A robotic finger is pushed shut by a rod, and this pin joins the rod to the finger's first link. It must also be the part that fails first.

- Link: 13 mm wide, with a 2.00 mm hole across it and a central slit of 2.1 mm.
- Rod: 1.9 mm thick, centred in the slit, with a 2.03 mm eye that turns on the pin.
- Load: 110 N in a normal grip, 170 N at the motor's current limit, and up to 250 N when a grip is forced open.
- It must part clearly below 590 N, where the drive's bearing is damaged.

A fitter replaces it from the side through a 2.4 mm hole, with a punch and a hammer. The pin may not work loose or rattle in the link. We use 120 a year for new hands, plus spares.

Breaking load is the real specification here, so the pin gets two weak places of known size. Round-bottomed necks, 1 mm in diameter, lie 5 and 7 mm from one end, in the narrow gaps between rod and link. Both shear together: 2 × 0.785 mm² × about 330 MPa = 520 N. The forced grip's 250 N gives 159 MPa, about half of that. Samples from each bar should be broken to confirm it.

A loose pin would bend at its necks in every grip. The body is therefore 1.98 mm, a slide fit for retaining compound in the link's hole, and the last 1.6 mm is a 2.02 mm head that presses in. That head still passes the 2.4 mm access hole.

At 12 mm long, the pin sits 0.5 mm below each side of the link. It is turned, necked and parted off from 303 bar, which machines cleanly and doesn't rust.

The model, in build123d:

```python
"""Shear pin 2 x 12. Joins the push rod to the first link. A knock parts it and the finger springs open; a new one is driven in through the 2.4 mm access hole."""

from build123d import *

SHEAR_D, SHEAR_NECK_D, SHEAR_NECK_R, SHEAR_HEAD_L = 1.98, 1, 0.5, 1.6  # each finger's shear pin parts at 520 N, under the thrust bearing's 590 N
TIGHT = 2
FINGER_SHEAR_L = 12
PRESS = 0.02
LINK_T = 1.9


def turned(*points):
    """Revolves a profile of (radius, z) about z."""
    with BuildSketch(Plane.XZ, mode=Mode.PRIVATE) as profile:
        Polygon(*points, align=None)
    revolve(profile.sketch, Axis.Z)


def shear_necks(length, link):
    """The waists of the two round necks; each lies in the gap beside a link of that width."""
    return [(length + side * (link + 0.1)) / 2 for side in (-1, 1)]


def shear_pin_profile(length):
    """Without its necks: a slide fit for retaining compound, but for the head, which is pressed."""
    r, head = SHEAR_D / 2, (TIGHT + PRESS) / 2
    return [(r - 0.2, 0), (r, 0.2), (r, length - SHEAR_HEAD_L), (head, length - SHEAR_HEAD_L + 0.2), (head, length)]


length = FINGER_SHEAR_L
link = LINK_T

with BuildPart() as pin:
    turned((0, 0), *shear_pin_profile(length), (0, length))
    with Locations(*((0, 0, z) for z in shear_necks(length, link))):
        Torus(SHEAR_NECK_D / 2 + SHEAR_NECK_R, SHEAR_NECK_R, mode=Mode.SUBTRACT)

result = pin.part
```
